Three a year are needed of the upper trunk of a small humanoid that falls on mats. From the torso datum (x left, y back, z up, mm) it stands on the pelvis at z 118, with M4 screws at (±18, -47), (±56, -47), (±5, 33) and 8 mm pegs at (±37, -47); it carries shoulder blocks at z 259, a deck at z 310, chest covers at y -62, boards of 108x94 and 108x44 at y 33 (centres z 175 and 247), an inertial unit above them, a computer tray at y -10, and behind y 44, on z 169, a 1.4 kg battery of 92x65x130 under a screwed cage. Lifting bolts at (±70, -39) and (±70, 30) end in steel bars of 13x83x4 with top faces at z 253.5, a catch pulls one bar up with 1,280 N, and leads leave through the back.

The frame has to be a box, a shelf and a lifting beam at once. At three a year that rules out a mould, so I sinter it in PA12 as one piece.

Walls are 5 mm, but the battery shelf's sloping sides thin to 2.1 mm just under its top. The front flange is 7 mm, since it takes the cover screws, and its opening is up to 159 mm wide so that the boards go in from the front onto printed bosses.

The catch decides the ledges. Each bar slides into a slot in a beam under the ledge and spreads 1,280 N over 13 × 83 mm, about 1.2 MPa. Three 4 mm ribs carry the beam out to the side wall. What works hardest is the 5.5 mm of nylon above the slot. Along the bar it is held on its outer side only, 6.9 mm from the line of the bolts, so it bends with 1,280 × 6.9 / (83 × 5.5² / 6), about 21 MPa. The lifting eye at y -20 pulls mostly on the front bolt, which can double that at the bar's front end, and sintered PA12 breaks at about 48 MPa. That leaves little margin, so each bar must be pulled by its two bolts with 1,280 N, centred at y -20 like the eye's pull, as a trial before the robot hangs on it.

At the waist one peg has a round 8.4 mm hole and the other a slot, so print error across the width can't jam them. The battery shelf is hollow and opens into the chest through a 36 × 18 mm window, which lets out powder and lets in cooling air.

The battery's panel socket sits at x 75, z 220, between a grommet and the air slots. Its flange is 16 × 34 mm, and at z 224 a corner of it would run about 1.4 mm into the 20 mm lip of the grommet for the left arm's leads at x 91, z 241. At z 220 it clears that lip by 0.4 mm and the top slot by 1.5 mm.

CAD program (CadQuery, mm):

```python
"""Torso frame."""

from math import cos, radians, tan
import cadquery as cq

FAR = 400
HIP = (74, -17, -5)
YAW_LEAN, ROLL_SPLAY = 20, 22
YAW_IN, YAW_BACK = 5, 32  # from the hip's centre to the yaw axis
YAW_FACE = 68
CLEAR = {2.5: 2.9, 3: 3.4, 4: 4.5}
INSERT_LENGTH = {2.5: 4, 3: 5, 4: 8}
SEAM, PRINTED_PLAY = 0.5, 0.4
DRIVE_D, DRIVE_LENGTH = 92, 44
DRIVE_FLANGE = -8
CHEST_Y, FLANGE_Y, BACK_Y = -85, -62, 44
TORSO_WALL = 5
FLANGE_WALL = 7
LEDGE_Z = 259
DECK_Z = 310
TORSO_ROWS = [(55, 79), (128, 92), (200, 105), (238, 112), (LEDGE_Z, 113)]  # height, half width
PANEL_TOP_HALF, PANEL_TAPER = 80, 10.5
FLANK_DEPTH, FLANK_RADIUS, BACK_BEVEL = 18, 18, 24
BELLY_CENTRE, BELLY_RADIUS, BELLY_SLOPE = 241, 135, 40
TOWER_HALF, ROOM_FLOOR = 63.5, 110
WAIST_Z, WAIST_SEAT, WAIST_SCREWS, WAIST_PEG = 118, 6, [(18, -47), (56, -47), (5, 33)], (37, -47)
PELVIS_D, PELVIS_DOME = 110, (114, 170, 28)  # dome: from, to, radius at its top
HATCHWAY = [(62, 124), (80, 226), (66, 240), (42, 240), (42, 292)]  # half of the opening behind the chest panel
PANEL_SCREWS = [(-55, 251), (55, 251), (-39, 113), (0, 107), (39, 113)]
STRIP_SCREWS_LOW, STRIP_SCREWS_HIGH = [(-54, 286), (54, 286)], [(-34, 301), (0, 301), (34, 301)]
FLANK_SCREW_TOP, FLANK_SCREWS = [(90, 251)], [(99, 221), (93, 190), (89, 171), (83, 141)]
DECK_SCREWS = [(70, -39), (70, 30)]
LEDGE_BAR, LEDGE_BAR_Z, LEDGE_BEAM = (13, 83, 4), 249.5, (80, 245)  # beam: its outer side and its underside
LEDGE_RIBS, LEDGE_RIB, LEDGE_RIB_FOOT = (-46, -30, -12), 4, (104.5, 210)
SHELF_Z, SHELF_Y = 169, 126
CAGE_SCREW_X = 56
CAGE_SCREW_Z = (176, 230, 292)
CAGE_PEG_Z, CAGE_PEG = 281, (6, 3, 8)  # two tapered pegs draw the cage down onto its pads: root, tip, length
PACK_SOCKET_AT, PACK_FLANGE, PACK_BODY, PACK_HOLES = (75, 220), (16, 34), (8.4, 16), 25  # XT60 for panels; its flange fits between the arm leads' grommet and the air slots
BOARD_Y = 33
BOARD_EDGE = 4.5
POWER_BOARD, POWER_BOARD_Z = (108, 94), 175
BUS_BOARD, BUS_BOARD_Z, BUS_HOLE_INSET = (108, 44), 247, 14
TRAY_Y = -10
TRAY_POSTS = [(x, z) for x in (-64, 64) for z in (178, 216)]
IMU_Z = 284
IMU_HOLES = 30
RADIO_SLOT = (18, 8)
LEG_LEAD_AT, ARM_LEAD_AT, RADIO_LEAD_AT = (70, 154), (91, 241), (0, 155)  # holes in the back
GROMMET_HOLE = 16
GROMMET_D = 20
GROMMET_PANEL = 3
VENT, VENT_PITCH, VENT_Z = (4.5, 14), 8, 133  # air inlets under the battery shelf


def from_front(spots, y):
    """Places at (x, z) whose axes point to the front."""
    return [cq.Location(cq.Plane((x, y, z), (1, 0, 0), (0, -1, 0))) for x, z in spots]


def from_back(spots, y):
    return [cq.Location(cq.Plane((x, y, z), (-1, 0, 0), (0, 1, 0))) for x, z in spots]


def both(spots):
    return [*spots, *((-x, v) for x, v in reversed(spots))]


def board_holes(size, z, top_inset=0):
    return [
        (i * (size[0] / 2 - BOARD_EDGE - inset), z + k * (size[1] / 2 - BOARD_EDGE))
        for i in (-1, 1)
        for k, inset in ((-1, 0), (1, top_inset))
    ]


def outline(points, plane="XY", z=0):
    """A flat figure through corners (u, v) or (u, v, radius)."""
    work = cq.Workplane(plane, origin=(0, 0, z))
    wire = cq.Wire.makePolygon([cq.Vector(p[0], p[1], 0) for p in points], close=True)
    face = cq.Face.makeFromWires(wire)
    for p in points:
        if len(p) > 2 and p[2]:
            corner = cq.Vector(p[0], p[1], 0)
            vertex = min(face.Vertices(), key=lambda v: (v.Center() - corner).Length)
            face = face.fillet2D(p[2], [vertex])
    return work.newObject([face.moved(cq.Location(work.plane))])


def turned(points):
    """Revolves a figure in (radius, z) about the z axis."""
    return outline(points, "XZ").revolve(360, (0, 0), (0, 1))


def block(x0, x1, y0, y1, z0, z1):
    return cq.Workplane(origin=(x0, y0, z0)).box(x1 - x0, y1 - y0, z1 - z0, centered=False)


def slab(size, z0, z1, radius, play=0):
    return (
        cq.Workplane(origin=(0, 0, z0))
        .rect(size[0] + 2 * play, size[1] + 2 * play)
        .extrude(z1 - z0)
        .edges("|Z")
        .fillet(radius)
    )


def placed(tool, places):
    return cq.Workplane().newObject([tool.val().moved(p) for p in places])


def cylinders(places, d, z0, z1):
    return placed(cq.Workplane(origin=(0, 0, z0)).circle(d / 2).extrude(z1 - z0), places)


def insert_holes(places, d, beyond=2):
    return cylinders(places, d + 1, -INSERT_LENGTH[d] - beyond, 0)


def panel_half(z):
    return PANEL_TOP_HALF - (LEDGE_Z - z) * tan(radians(PANEL_TAPER))


def torso_section(z, half, wall=0):
    """Flat breast, bevelled and rounded flanks, bevelled back."""
    w, front, back = half - wall, CHEST_Y + wall, BACK_Y - wall
    side = [
        (panel_half(z) - wall / 4, front, 0),
        (w, front + FLANK_DEPTH - wall / 3, FLANK_RADIUS - wall),
        (w, back - BACK_BEVEL, 30 - wall),
        (w - BACK_BEVEL, back, 14 - wall),
    ]
    return outline([*side, *((-x, y, r) for x, y, r in reversed(side))], z=z).val().outerWire()


def torso_skin(wall=0):
    """The trunk up to the shoulder ledges, undercut below the breast by a cone; with a wall, the room inside it."""
    slope = tan(radians(BELLY_SLOPE))
    r = BELLY_RADIUS - wall / cos(radians(BELLY_SLOPE))
    skin = cq.Solid.makeLoft([torso_section(z, half, wall) for z, half in TORSO_ROWS])
    cone = turned([(0, -10), (r - 10 * slope, -10), (r + 140 * slope, 140), (0, 140)])
    return cq.Workplane(obj=skin).intersect(placed(cone, from_back([(0, BELLY_CENTRE)], CHEST_Y)))


def shelf(wall=0):
    rows = [(SHELF_Z - wall, 58, 22, SHELF_Y), (142, 44, 14, SHELF_Y), (98 + 5 * wall, 24, 6, 60 + 4 * wall)]  # z, half width, bevel, back
    sections = [
        outline(
            both([(w - wall, BACK_Y - 2 + wall), (w - wall, y - wall - 1.2 * bevel), (w - wall - bevel, y - wall)]),
            z=z,
        ).val().outerWire()
        for z, w, bevel, y in rows
    ]
    return cq.Workplane(obj=cq.Solid.makeLoft(sections, True))


HIP_TILT = cq.Location((0, 0, 0), (0, 1, 0), -YAW_LEAN) * cq.Location((0, 0, 0), (0, 0, 1), -ROLL_SPLAY)
YAW_AXIS = cq.Location(HIP) * HIP_TILT * cq.Location((-YAW_IN, YAW_BACK, 0))
WAIST_HOLES = [cq.Location((x, y, WAIST_Z)) for x, y in both(WAIST_SCREWS)]
WAIST_PEGS = [cq.Location((x, y, WAIST_Z)) for x, y in both([WAIST_PEG])]
PACK_SOCKET = from_back([PACK_SOCKET_AT], BACK_Y)
PACK_SCREWS = from_back([(PACK_SOCKET_AT[0], PACK_SOCKET_AT[1] + s * PACK_HOLES / 2) for s in (-1, 1)], BACK_Y)
GROMMETS = from_back(both([LEG_LEAD_AT, ARM_LEAD_AT]), BACK_Y)
CAGE_HOLES = from_back(both([(CAGE_SCREW_X, z) for z in CAGE_SCREW_Z]), BACK_Y)
CAGE_PEGS = from_back(both([(CAGE_SCREW_X, CAGE_PEG_Z)]), BACK_Y)
RADIO_WAY = cq.Location(
    cq.Plane(
        (-23, BACK_Y - TORSO_WALL, 123.5),
        cq.Vector(0, -0.6, 1).cross(cq.Vector(0.3, 1, 0.6)),
        (0.3, 1, 0.6),
    )
)  # into the shelf, under the power board's edge
POWER_HOLES = board_holes(POWER_BOARD, POWER_BOARD_Z)
BUS_HOLES = board_holes(BUS_BOARD, BUS_BOARD_Z, BUS_HOLE_INSET)
IMU_SCREWS = [(s * IMU_HOLES / 2, IMU_Z) for s in (-1, 1)]
CHEST_SCREWS = PANEL_SCREWS + STRIP_SCREWS_LOW + STRIP_SCREWS_HIGH + both(FLANK_SCREW_TOP + FLANK_SCREWS)

foot, (dome, crown, crown_r) = YAW_FACE - DRIVE_FLANGE, PELVIS_DOME
inner = BACK_Y - TORSO_WALL
mounts = from_front(POWER_HOLES + BUS_HOLES + IMU_SCREWS, BOARD_Y)
tray_posts = from_front(TRAY_POSTS, TRAY_Y)
beam, under = LEDGE_BEAM

pelvis = placed(
    turned([(0, foot - 5), (PELVIS_D / 2, foot - 5), (PELVIS_D / 2, dome + 16, 70), (crown_r, crown), (0, crown)]),
    [YAW_AXIS],
)
frame = (
    torso_skin()
    .cut(block(-FAR, FAR, -FAR, FLANGE_Y, 0, FAR))
    .union(block(-TOWER_HALF, TOWER_HALF, FLANGE_Y, BACK_Y, LEDGE_Z, DECK_Z))
    .union(pelvis)
    .union(pelvis.mirror("YZ"))
    .union(shelf())
)

# Room for the boards, open to the front, the top and the shoulder servos
torso_room = torso_skin(TORSO_WALL).intersect(
    block(-FAR, FAR, FLANGE_Y + FLANGE_WALL, FAR, ROOM_FLOOR, LEDGE_Z - TORSO_WALL)
)
hatchway = (
    cq.Workplane("XZ", origin=(0, FLANGE_Y + FLANGE_WALL, 0))
    .polyline(both(HATCHWAY))
    .close()
    .extrude(FLANGE_WALL)
    .edges("|Y")
    .fillet(5)
)
frame = (
    frame.cut(torso_room)
    .cut(block(-TOWER_HALF, TOWER_HALF, FLANGE_Y + FLANGE_WALL, inner, LEDGE_Z - 2 * TORSO_WALL, DECK_Z))
    .cut(hatchway)
    .cut(shelf(TORSO_WALL))
    .cut(placed(slab((36, 18), -14, 8, 8), from_front([(0, 148)], BACK_Y)))  # the shelf's powder and the cooling air pass here
    .cut(placed(slab(RADIO_SLOT, -4, 24, 3), [RADIO_WAY]))
)

# Beams and ribs under the ledges, with slots for the bars
ledge = block(TOWER_HALF, beam, FLANGE_Y + 1, inner + 1, under, LEDGE_Z - 1)
for y in LEDGE_RIBS:
    ledge = ledge.union(
        cq.Workplane("XZ", origin=(0, y + LEDGE_RIB / 2, 0))
        .polyline([(TOWER_HALF, LEDGE_Z - 1), (TORSO_ROWS[-1][1] - 3, LEDGE_Z - 1), LEDGE_RIB_FOOT, (TOWER_HALF, under)])
        .close()
        .extrude(LEDGE_RIB)
    )
bar_slot = (
    cq.Workplane(
        origin=(
            DECK_SCREWS[0][0],
            (DECK_SCREWS[0][1] + DECK_SCREWS[1][1]) / 2,
            LEDGE_BAR_Z + (LEDGE_BAR[2] - PRINTED_PLAY) / 2,
        )
    )
    .box(LEDGE_BAR[0] + 2 * PRINTED_PLAY, LEDGE_BAR[1] + 4, LEDGE_BAR[2] + PRINTED_PLAY)
    .edges("|X")
    .fillet(2)
)
frame = (
    frame.union(ledge)
    .union(ledge.mirror("YZ"))
    .cut(bar_slot)
    .cut(bar_slot.mirror("YZ"))
    .cut(cylinders([cq.Location((x, y, 0)) for x, y in both(DECK_SCREWS)], CLEAR[4], under, LEDGE_Z))
)

# Flanges of the waist
frame = frame.union(
    block(-66, 66, FLANGE_Y + 1, WAIST_PEG[1] + 7, ROOM_FLOOR - 1, WAIST_Z + WAIST_SEAT)
).union(
    block(-12, 12, WAIST_SCREWS[2][1] - 6, inner + 1, ROOM_FLOOR - 1, WAIST_Z + WAIST_SEAT)
)

# Pockets of the hip yaw drives
r = DRIVE_D / 2 + 0.3
top = YAW_FACE + DRIVE_LENGTH
pocket = placed(turned([(0, foot), (r, foot), (r, top + 2), (r - 10, top + 16), (0, top + 16)]), [YAW_AXIS])
frame = frame.cut(pocket).cut(pocket.mirror("YZ"))

# Bosses
peg = turned([(0, 0), (CAGE_PEG[0] / 2, 0), (CAGE_PEG[0] / 2, 2), (CAGE_PEG[1] / 2, CAGE_PEG[2]), (0, CAGE_PEG[2])])
frame = (
    frame.union(cylinders(mounts, 8, BOARD_Y - inner - 1, 0))
    .union(cylinders(tray_posts, 10, TRAY_Y - inner - 1, 0))
    .union(cylinders(CAGE_HOLES, 11, -10, -1))
    .union(placed(peg, CAGE_PEGS))
    .cut(insert_holes(mounts + tray_posts, 3))
    .cut(insert_holes(CAGE_HOLES, 4, 4))
    .cut(insert_holes(from_front(CHEST_SCREWS, FLANGE_Y), 3))
)

# Cable ways and air inlets
frame = (
    frame.union(cylinders(GROMMETS, GROMMET_D + 7, -16, 0))
    .cut(cylinders(GROMMETS, GROMMET_D + 1, -30, -GROMMET_PANEL))
    .cut(cylinders(GROMMETS, GROMMET_D + 1, 0, 25))
    .cut(cylinders(GROMMETS, GROMMET_HOLE, -GROMMET_PANEL, 0))
    .union(placed(slab(PACK_FLANGE, -9, 0, 4, 0.5), PACK_SOCKET))
    .cut(placed(slab(PACK_BODY, -20, 0, 1, 0.3), PACK_SOCKET))
    .cut(insert_holes(PACK_SCREWS, 3))
    .cut(placed(slab(VENT, 70 - SHELF_Y, 0, 2), from_back([(k * VENT_PITCH, VENT_Z) for k in range(-2, 3)], SHELF_Y)))
    .cut(placed(slab(RADIO_SLOT, -12, 1, 3), from_back([RADIO_LEAD_AT], SHELF_Y)))
    .cut(placed(slab((12, 3), -TORSO_WALL - 4, 1, 1.4), from_back(both([(76, z) for z in (188, 194, 200)]), BACK_Y)))
)

# Seat on the waist
result = (
    frame.cut(block(-FAR, FAR, -FAR, FAR, 0, WAIST_Z))
    .cut(cylinders(WAIST_PEGS[:1], 8.4, 0, WAIST_SEAT))
    .cut(placed(slab((10, 8.4), 0, WAIST_SEAT, 4), WAIST_PEGS[1:]))
    .cut(cylinders(WAIST_HOLES, CLEAR[4], -SEAM, WAIST_SEAT + SEAM))
)
```
